Cables from a control cabinet plug into a housing on the rear of a robot's base. This part is the housing's back and sides; a separate hood forms its top, sloping front and floor.

Measured from the middle of the lead opening in the base's upright rear face:
- The opening is 150 mm wide and 64 high. M8 threads lie 105 mm to each side, 42 above and below; a fifth, for earth, lies 105 to the right at mid-height, seen from behind.
- A rubber lead frame needs a hole of 130 × 50 mm with 20 mm corners.
- The hood is 2 mm sheet, 326 mm wide. It reaches from 70 below to 206 above, 204 mm deep at the bottom and 104 at the top.
- The base's foot lies 78 below.

The joint with the hood must be tight to IP65. 400 a year.

The hood already has three faces, so this piece needs only a back and two sides: one laser-cut blank of 2 mm DC01 with two 90° bends. That thickness matches the hood, so the weld heats both alike, and DC01 folds and welds easily.

The back is 330 mm wide outside, which leaves 326 between the sides for the hood. Each side is a trapezium that follows the hood's slope, 104 mm deep at the top and 204 at the bottom. The hood is then seal-welded in all round, so these joints need no gasket. The lower edge stays 8 mm above the foot.

The back has the lead frame's hole and five 9 mm holes for M8 screws, one of them for the earth lead. The blank's edges are brushed before folding, while it is flat. Powder coating waits until the hood is in, since the weld would burn it. A 20 mm circle round the earth hole is masked on the inside, so that the earth lead's lug meets bare steel and the housing itself is earthed.

The model, in CadQuery:

```python
"""Junction shell.

The origin is the middle of the lead opening, on the base's rear face. Seen from behind, x runs to the left and y down; z runs away from the base.
BASE_PAD_Z and JUNCTION_Z are heights above the face on which the base stands.
"""

import math
import cadquery as cq

BRUSHED = 0.3  # by which cut edges are broken on the deburring brush
CLEARANCE = {3: 3.4, 4: 4.5, 5: 5.5, 6: 6.6, 8: 9, 10: 11, 12: 13.5, 16: 17.5, 24: 26}

BASE_PAD_Z = 112
JUNCTION_SPOTS = [(105, 42), (105, -42), (-105, 42), (-105, -42)]
FRAME_EARTH = (-105, 0)

JUNCTION_T, JUNCTION_W, JUNCTION_Z, JUNCTION_TOP, JUNCTION_SLOPE = 2, 330, (42, 318), 104, 20
JUNCTION_H = JUNCTION_Z[1] - JUNCTION_Z[0]
JUNCTION_FOOT = JUNCTION_TOP + JUNCTION_H * math.tan(math.radians(JUNCTION_SLOPE))
ENTRY_W = 130
ENTRY_H = 50

y_foot, y_top = (BASE_PAD_Z - z for z in JUNCTION_Z)

# The outside: the side view across the full width, with rounded corners and bends
shell = (
    cq.Workplane("YZ")
    .polyline([(y_foot, 0), (y_foot, JUNCTION_FOOT), (y_top, JUNCTION_TOP), (y_top, 0)])
    .close()
    .extrude(JUNCTION_W / 2, both=True)
    .edges("|X and (not <Z)")
    .fillet(2)
    .edges("|Y and <Z")
    .fillet(2 * JUNCTION_T)
)

# The inside, open at both ends and at the front
inside = (
    cq.Workplane("XY", origin=(0, (y_foot + y_top) / 2, JUNCTION_T))
    .box(JUNCTION_W - 2 * JUNCTION_T, 2 * JUNCTION_H, JUNCTION_FOOT, centered=(True, True, False))
    .edges("|Y and <Z")
    .fillet(JUNCTION_T)
)
shell = shell.cut(inside)

# Lead opening and screw holes
entry = (
    cq.Workplane("XY")
    .rect(ENTRY_W, ENTRY_H)
    .extrude(JUNCTION_T)
    .edges("|Z")
    .fillet(20)
)
holes = (
    cq.Workplane("XY")
    .pushPoints([*JUNCTION_SPOTS, FRAME_EARTH])
    .circle(CLEARANCE[8] / 2)
    .extrude(JUNCTION_T)
)
shell = shell.cut(entry).cut(holes)

# All cut edges are broken: not those across the sheet, nor the lines where the bends begin and end
shell = (
    shell.edges()
    .filter(lambda e: all(abs(e.Length() - length) > 0.01 for length in (JUNCTION_T, JUNCTION_H)))
    .chamfer(BRUSHED)
)

result = shell
```
